Background: a drone's payload module closes against a sponge seal in the fuselage. This wall stiffens the module's rear end and presses on that seal.

Datum: the module's rear edge, the skin's outer surface, the top edge of the bay. Sizes in mm.
- The wall sits in a skin 1.5 thick, flush with the rear edge. There the skin is about 233 wide outside, and its belly lies 150 below the bay's top.
- Above 45 below the bay's top, another flange takes over the seal.
- The seal is a strip 6 wide, lying 2.5 to 8.5 inside the skin's outer surface, 6.2 high when free. Its seat is 4.5 behind the rear edge.
- Cooling air must pass through the wall to a fan behind it.
- The skin's flanks must not spread or flutter.
- Splash water, -20 to 40 °C; 60 a year.

It is a flat plate with a curved outline, light and easy to bond, so it is cut by laser from 3 mm plywood. The faces, the edge of the opening and the top edge are varnished against splash water; only the edge along the skin stays bare for the adhesive.

The outline follows the skin's inside with a thin bond line, and is cut to the narrower of its two faces so that it slides in without forcing the skin. The plate is an open frame about 12 wide. It reaches from 1.65 to 13.7 inside the outer surface, so it covers the strip at 2.5 to 8.5 with some 5 mm to spare inward.

Flush with the edge, it squeezes the strip from 6.2 to 4.5, or 27%. A bar 12 high closes the frame at the top. Without it the plate would be a U, and the flanks could spread. The open middle lets the fan's air through.

The model, in build123d:

```python
"""Module rear wall, where it sits in the aircraft: x to the left from the centre plane, y aft from the nose tip, z up from the floor.

The module's rear edge lies at y = 934.5, the bay's top at z = 395.
"""

import math
from bisect import bisect
from build123d import *

HULL_WALL = 1.5
PLY = 3
GLUE = 0.2  # bond line under a skin
HULL = [(0, 0, 308, 308, 308, 2, 2), (14, 27, 285, 332, 308, 2, 2.1), (45, 47, 271, 355, 309, 2.05, 2.25),
        (95, 67, 257, 382, 314, 2.1, 2.4), (160, 86, 245, 410, 323, 2.2, 2.55), (250, 104, 235, 437, 339, 2.25, 2.75),
        (350, 116, 230, 458, 358, 2.3, 2.9), (460, 124, 229, 473, 375, 2.3, 3), (580, 127, 231, 482, 384, 2.3, 3.1),
        (720, 126, 235, 482, 386, 2.3, 3.1), (880, 120, 242, 471, 383, 2.3, 3), (1040, 109, 250, 455, 372, 2.3, 2.8),
        (1250, 90, 261, 432, 355, 2.3, 2.6), (1455, 70, 272, 408, 343, 2.3, 2.5), (1620, 53, 283, 386, 335, 2.2, 2.3),
        (1782, 37, 293, 367, 330, 2, 2)]
HULL_DRAFT = math.tan(math.radians(1.2))  # away from the centre plane
BAY_REAR = 937
BAY_TOP = 395
BAY_CORNER = 45
BAY_GAP = 2.5
MODULE_FRAME = 12


def block(x0, x1, y0, y1, z0, z1):
    return Solid.make_box(x1 - x0, y1 - y0, z1 - z0, Plane((x0, y0, z0)))


def rod(d, a, b):
    way = Vector(b) - Vector(a)
    return Solid.make_cylinder(d / 2, way.length, Plane(a, z_dir=way))


def prism(sketch, plane, z0, z1):
    return [Solid.extrude(plane.offset(z0) * face, plane.z_dir * (z1 - z0)) for face in sketch.faces()]


def rounded(x0, x1, y0, y1, radius):
    with BuildSketch() as outline:
        with Locations(((x0 + x1) / 2, (y0 + y1) / 2)):
            RectangleRounded(x1 - x0, y1 - y0, radius)
    return outline.sketch


def row_at(rows, y):
    """The row at y, on smooth curves that leave the nose as a parabola."""
    knots = [math.sqrt(r[0] - rows[0][0]) for r in rows]
    s = math.sqrt(max(y - rows[0][0], 0))
    k = min(bisect(knots, s), len(rows) - 1)

    def slope(i, c):
        a, b = max(i - 1, 0), min(i + 1, len(rows) - 1)
        if i in (a, b):
            return (rows[b][c] - rows[a][c]) / (knots[b] - knots[a])
        p, q = knots[i] - knots[a], knots[b] - knots[i]
        return ((rows[i][c] - rows[a][c]) * q / p + (rows[b][c] - rows[i][c]) * p / q) / (p + q)

    h = knots[k] - knots[k - 1]
    t = (s - knots[k - 1]) / h
    return [(1 + 2 * t) * (1 - t) ** 2 * rows[k - 1][c] + t * (1 - t) ** 2 * h * slope(k - 1, c)
            + t * t * (3 - 2 * t) * rows[k][c] + t * t * (t - 1) * h * slope(k, c) for c in range(1, 7)]


def body_point(y, angle, wall=0, rows=HULL, draft=HULL_DRAFT):
    """On the left side, wall inside the surface; the angle runs from -90 at the belly to 90 on the back."""
    now, on = row_at(rows, y), row_at(rows, y + 0.01)
    half, belly, back = (now[c] + way * wall * math.hypot(1, (on[c] - now[c]) / 0.01) for c, way in enumerate((-1, 1, -1)))
    mid, n = now[3], now[4] if angle > 0 else now[5]
    cos, sin = abs(math.cos(math.radians(angle))), math.sin(math.radians(angle))
    r = (cos ** n + abs(sin) ** n) ** (-1 / n)
    x = half * r * cos
    return Vector(x, y, mid + ((back - mid if angle > 0 else mid - belly) * r - draft * x) * sin)


def body_section(y, wall=0, rows=HULL, draft=HULL_DRAFT):
    left = [body_point(y, 9 * k, wall, rows, draft) for k in range(-10, 11)]
    return Wire([Edge.make_spline(side, parameters=list(range(21))) for side in (left, [Vector(-p.X, p.Y, p.Z) for p in left])])


INSIDE = HULL_WALL + GLUE


def bulkhead(y, windows, holes=()):
    """A plate across the fuselage, cut to its narrower face; windows: x0, x1, z0, z1."""
    at = min((y, y + PLY), key=lambda s: body_point(s, 0).X)
    with BuildPart() as plate:
        extrude(Pos(0, y - at, 0) * Face(body_section(at, INSIDE - 0.05)), amount=PLY, dir=(0, 1, 0))
        for window in windows:
            add(prism(rounded(*window, 8), Plane.XZ, -y - PLY, -y), mode=Mode.SUBTRACT)
        for x, z, d in holes:
            add(rod(d, (x, y, z), (x, y + PLY, z)), mode=Mode.SUBTRACT)
    return plate.part


y = BAY_REAR - BAY_GAP - PLY

top = BAY_TOP - BAY_CORNER
with BuildPart() as window:
    extrude(Pos(0, -1, 0) * Face(body_section(y, INSIDE + MODULE_FRAME)), amount=PLY + 2, dir=(0, 1, 0))
    add(prism(rounded(-130, 130, 200, top - MODULE_FRAME, 1), Plane.XZ, -y - PLY - 1, 1 - y), mode=Mode.INTERSECT)
with BuildPart() as wall:
    add(bulkhead(y, []))
    add([window.part, block(-130, 130, y - 1, y + PLY + 1, top, 500)], mode=Mode.SUBTRACT)

result = wall.part
```
